This wheel has an obstacle in its middle. Datum: the underside of its teeth, z up, mm.

A fixed tower, 7.0 across, stands on its axis up to z 3.9. The driver is 9.2 away and low down: 11 teeth, module 0.3, 20°, profile shift 0.45, 4.13 over the tips, toothed from z −0.5 to 1.5. We need 51 to 11.

Torque leaves through a steel pinion on the wheel's axis, above the tower. From z 4.0 to 5.9 it has 9 teeth of module 0.4, 25°, shift 0.3, with tips ground to 3.9; above that they are 4.6. It goes in from the top.

A 7.5 mm pinion stands 9.2 away from z 1.55 up, and a wheel passes over at z 6.45. Another wheel turns below z −0.5.

Peak torque is 0.18 N m, tooth force 23 N, speed 640 rpm, greased. Make 100,000 a year.

Teeth are needed at z 0 and the hub above z 4, with a tower between, so the wheel becomes a hat that drops over the tower.

The crown is 9.8 mm outside and 7.8 mm inside. That leaves 0.4 mm to the tower and 0.57 mm to the pinion beside it, with a 1 mm wall. The top is 1.7 mm thick and ends at z 5.9, below the wheel that passes over.

The brim carries 51 teeth, 15.44 mm over the tips, with a profile shift of -0.77 so that they mesh at 9.2 mm. It is only 1.1 mm thick, because the next pinion starts at z 1.55. Brass carries 23 N on so narrow a tooth, and the hat turns well from bar in two set-ups before hobbing.

The hole in the top is broached to the steel pinion's teeth, 0.02 mm tight on their tips, and countersunk on top to lead them in.

The model, in CadQuery:

```python
"""Second wheel. Hat-shaped: it covers the tower."""

import math
import cadquery as cq

CENTRES = 9.2
STAGE_2 = (0.3, 11, 51, 0.45, 20, CENTRES, 0.03, 0.03)
STAGE_3 = (0.4, 9, 37, 0.3, 25, CENTRES, 0.025, 0.045)
TOPPING = 0.04  # off the pinions' diameter, to leave their tips a land
BRASS_GRIP = 0.02
SINK_ANGLE = 118
STUB_2_D = 3.9
WHEEL_2_T = 1.1
HAT_D, HAT_BORE, HAT_H, HAT_TOP_T = 9.8, 7.8, 5.9, 1.7


class Gear:
    def __init__(self, module, teeth, shift, angle, thinning, topping):
        self.module, self.teeth, self.shift = module, teeth, shift
        self.angle, self.thinning, self.topping = angle, thinning, topping


def involute(angle):
    return math.tan(angle) - angle


def pinion_of(stage):
    module, teeth, _, shift, angle, _, thinning, _ = stage
    return Gear(module, teeth, shift, angle, thinning, TOPPING)


def wheel_of(stage):
    """Its profile shift is what the centres leave over."""
    module, pinion_teeth, teeth, pinion_shift, angle, centres, _, thinning = stage
    cut, mean = math.radians(angle), (pinion_teeth + teeth) / 2
    working = math.acos(module * mean * math.cos(cut) / centres)
    shift = mean * (involute(working) - involute(cut)) / math.tan(cut) - pinion_shift
    return Gear(module, teeth, round(shift, 2), angle, thinning, 0)


def tip_d(gear):
    return gear.module * (gear.teeth + 2 + 2 * gear.shift) - gear.topping


def root_d(gear):
    return gear.module * (gear.teeth - 2.5 + 2 * gear.shift)


def polar(radius, degrees):
    return radius * math.cos(math.radians(degrees)), radius * math.sin(math.radians(degrees))


def half_tooth(gear, radius):
    """Half the angle that an involute tooth fills at that radius, in degrees."""
    angle, pitch_r = math.radians(gear.angle), gear.module * gear.teeth / 2
    thickness = gear.module * (math.pi / 2 + 2 * gear.shift * math.tan(angle)) - gear.thinning
    roll = math.acos(min(1, pitch_r * math.cos(angle) / radius))
    return math.degrees(thickness / (2 * pitch_r) + involute(angle) - involute(roll))


def tooth_gaps(gear, thickness):
    """What the hob takes from a gear's blank: a ring with the teeth left out, whose roots are round. A tooth points along +x."""
    root, tip, pitch = root_d(gear) / 2, tip_d(gear) / 2 + 0.005, 360 / gear.teeth
    low = root + 0.2 * gear.module
    start = max(low, gear.module * gear.teeth / 2 * math.cos(math.radians(gear.angle)))
    flank = [(r, half_tooth(gear, r)) for r in (start + (tip - start) * (k / 5) ** 1.5 for k in range(6))]
    foot = flank[0][1]
    ring = cq.Workplane("XY").circle(tip + gear.module).moveTo(*polar(start, -foot))
    for k in range(gear.teeth):
        middle = k * pitch
        rising = [polar(r, middle - a) for r, a in flank]
        falling = [polar(r, middle + a) for r, a in reversed(flank)]
        ring = (
            ring.spline(rising[1:], includeCurrent=True)
            .lineTo(*falling[0])
            .spline(falling[1:], includeCurrent=True)
            .threePointArc(polar(root, middle + pitch / 2), polar(start, middle + pitch - foot))
        )
    return ring.close().extrude(thickness)


def stub_hole_points(gear, hole_d):
    """The toothed hole that takes a pinion's stubs: tight on their tips, close on their flanks."""
    inner, outer = root_d(gear) / 2 + 0.25 * gear.module, hole_d / 2
    side = [(r, half_tooth(gear, r) + math.degrees(0.01 / r)) for r in (inner, (inner + outer) / 2, outer)]
    tooth = [(r, -a) for r, a in side] + [(outer, 0)] + side[::-1]
    return [polar(r, a + k * 360 / gear.teeth) for k in range(gear.teeth) for r, a in tooth]


def stub_hole(gear, hole_d, depth):
    return cq.Workplane("XY").polyline(stub_hole_points(gear, hole_d)).close().extrude(depth)


def stub_sink(stub_d):
    """The countersink that leads a pinion's stubs into their hole: its radius, and the depth of its point."""
    radius = stub_d / 2 + 0.05
    return radius, radius / math.tan(math.radians(SINK_ANGLE / 2))


def turned(*points):
    """A round piece, from the (radius, z) corners of half its section."""
    return cq.Workplane("XZ").polyline(points).close().revolve(360, (0, 0, 0), (0, 1, 0))


gear = wheel_of(STAGE_2)
tip, ceiling = tip_d(gear) / 2, HAT_H - HAT_TOP_T
sink_r, sink_depth = stub_sink(STUB_2_D)
result = (
    turned((HAT_BORE / 2, 0), (tip, 0), (tip, WHEEL_2_T), (HAT_D / 2, WHEEL_2_T), (HAT_D / 2, HAT_H - 0.3), (HAT_D / 2 - 0.3, HAT_H), (0, HAT_H), (0, ceiling), (HAT_BORE / 2, ceiling))
    .cut(tooth_gaps(gear, WHEEL_2_T))
    .cut(stub_hole(pinion_of(STAGE_3), STUB_2_D - BRASS_GRIP, HAT_H))
    .cut(cq.Workplane(obj=cq.Solid.makeCone(0, sink_r, sink_depth, pnt=cq.Vector(0, 0, HAT_H - sink_depth))))
)
```
